Four of these hang a spray drone's tank between its legs. Tank, liquid, pump and battery weigh about 16 kg, and hang forward of the middle, so at full thrust each front clamp feels about 140 N downward.

The leg is a 20 mm aluminium tube with a thin wall that must not be drilled here. It leans 20 degrees inward toward the top. Take as origin the point on its axis that lies 20.8 mm above the tank's flat ledge. The M6 bolt comes up through the ledge 23.8 mm inboard of that point, and 12 mm further inboard the tank's wall rises. The bolt ends 15.4 mm above the ledge. Its locknut, 10 mm across flats, cannot be reached with a spanner once the tank is up. The height on the leg must be adjustable at assembly.

One part should serve all four legs. 12,000 a year, in spray.

No drilling and an adjustable height mean a slit collar. It is 34 mm long, with two M3 screws through ears on the outboard side, away from the tank. The load hangs 23.8 mm off the leg, 140 × 0.0238 = 3.3 N m, and the collar's length takes that as about 100 N at its ends.

From the collar a block reaches down to a flat sole on the ledge. It stops 3 mm short of the tank's wall. A cross slot 10.3 mm wide takes the locknut from the side and keeps it from turning, so only the bolt's head needs a tool. The slot is 16 mm or more high, which leaves room for the bolt's end. Under the nut are 4 mm of plastic; 140 N shears it at about 1 MPa.

PA6-GF30 is strong enough and does not corrode in the spray. The part is symmetrical front to back, so turning it round serves the other side.

CAD program (CadQuery, mm):

```python
"""Tank clamp. A collar on the leg with a block that sits on the tank's ledge and traps the bolt's nut."""

import math
import cadquery as cq

DRAFT = 0.6
CORNERS = ((1, 1), (-1, 1), (-1, -1), (1, -1))
TRACK = 518
SKID_Z = 18
LEG_D = 20
LEG_Y, LEG_LEAN = 64, 20
CLAMP_AT = 252
FITTING_D = 26
LEDGE_TOP = 234
TANK_BOLTS = [(149 * i, LEG_Y * j) for i, j in CORNERS]


def outline(points):
    return cq.Sketch().polygon([*points, points[0]])


def prism(sketch, depth, draft):
    """An extrusion both ways from y = 0 whose walls lean in by the draft, or out if that is negative."""
    return cq.Workplane("XZ").placeSketch(sketch).extrude(depth, taper=draft).mirror("XZ", union=True)


EAR_AT = 16.5
EAR_HALF = 5
CLAMP_EARS = (-8, 8)
LEG_UP = cq.Vector(-math.sin(math.radians(LEG_LEAN)), 0, math.cos(math.radians(LEG_LEAN)))
CLAMP_ORIGIN = cq.Vector(TRACK / 2, 0, SKID_Z) + LEG_UP * CLAMP_AT
CLAMP_BOLT = cq.Vector(TANK_BOLTS[0][0], 0, LEDGE_TOP) - CLAMP_ORIGIN


def lean(body):
    """Turns a body along z to lie along the leg."""
    return body.rotate((0, 0, 0), (0, 1, 0), -LEG_LEAN)


def band(z0, z1, screws):
    """A collar along z for a leg tube, with ears on +x."""
    r = FITTING_D / 2
    collar = (
        cq.Workplane("XZ")
        .polyline([(0, z0), (r - 3.2, z0), (r, z0 + 0.6), (r, z1 - 0.6), (r - 3.2, z1), (0, z1)])
        .close()
        .revolve(360, (0, 0, 0), (0, 1, 0))
    )
    for z in screws:
        ear = outline([(10, z - 5.5), (EAR_AT + 5.5, z - 5.5), (EAR_AT + 5.5, z + 5.5), (10, z + 5.5)])
        collar = collar.union(prism(ear.vertices(">X").fillet(5), EAR_HALF, 1))
    return collar


def band_room(depth):
    """The collar's bore and slit, from its narrowest place outward."""
    spread = depth * math.tan(math.radians(0.5))
    r, w = LEG_D / 2, 0.7
    bore = (
        cq.Workplane("XZ")
        .polyline([(0, -depth), (r + spread, -depth), (r, 0), (r + spread, depth), (0, depth)])
        .close()
        .revolve(360, (0, 0, 0), (0, 1, 0))
    )
    slit = (
        cq.Workplane("YZ", origin=(8, 0, 0))
        .polyline([
            (-w - spread, -depth), (w + spread, -depth), (w, 0),
            (w + spread, depth), (-w - spread, depth), (-w, 0),
        ])
        .close()
        .extrude(EAR_AT + 7 - 8)
    )
    return bore.union(slit)


machined = True

x, z = CLAMP_BOLT.x, CLAMP_BOLT.z

# collar and block
block = outline([(x - 9, z - 0.5), (x + 15, z - 0.5), (x + 20, z + 12), (x + 12, z + 29), (x - 9, z + 22)])
clamp = lean(band(-17, 17, CLAMP_EARS)).union(prism(block.vertices(">>Y[-2]").fillet(4), 11, DRAFT))

# leg bore, slit and sole
clamp = clamp.cut(lean(band_room(60)))
clamp = clamp.cut(cq.Workplane("XY", origin=(x + 2.25, 0, z)).rect(26.5, 26).extrude(-50))

# nut trap and the pocket beside it
for corners in (
    ((-5.15, 4), (5.15, 4), (5.15, 23.5), (-5.15, 20)),
    ((7.6, 2.8), (13.4, 2.8), (15, 7.5), (9, 24), (7.6, 24)),
):
    pocket = outline([(x + u, z + v) for u, v in corners]).vertices().fillet(0.5)
    clamp = clamp.cut(prism(pocket, 14, -DRAFT))

# ear screws
for at in CLAMP_EARS:
    screw = cq.Workplane("XZ", origin=(EAR_AT, EAR_HALF, at)).circle(3.4 / 2).extrude(2 * EAR_HALF)
    clamp = clamp.cut(lean(screw))

if machined:
    clamp = clamp.cut(cq.Workplane("XY", origin=(x, 0, z)).circle(6.6 / 2).extrude(5))

result = clamp
```
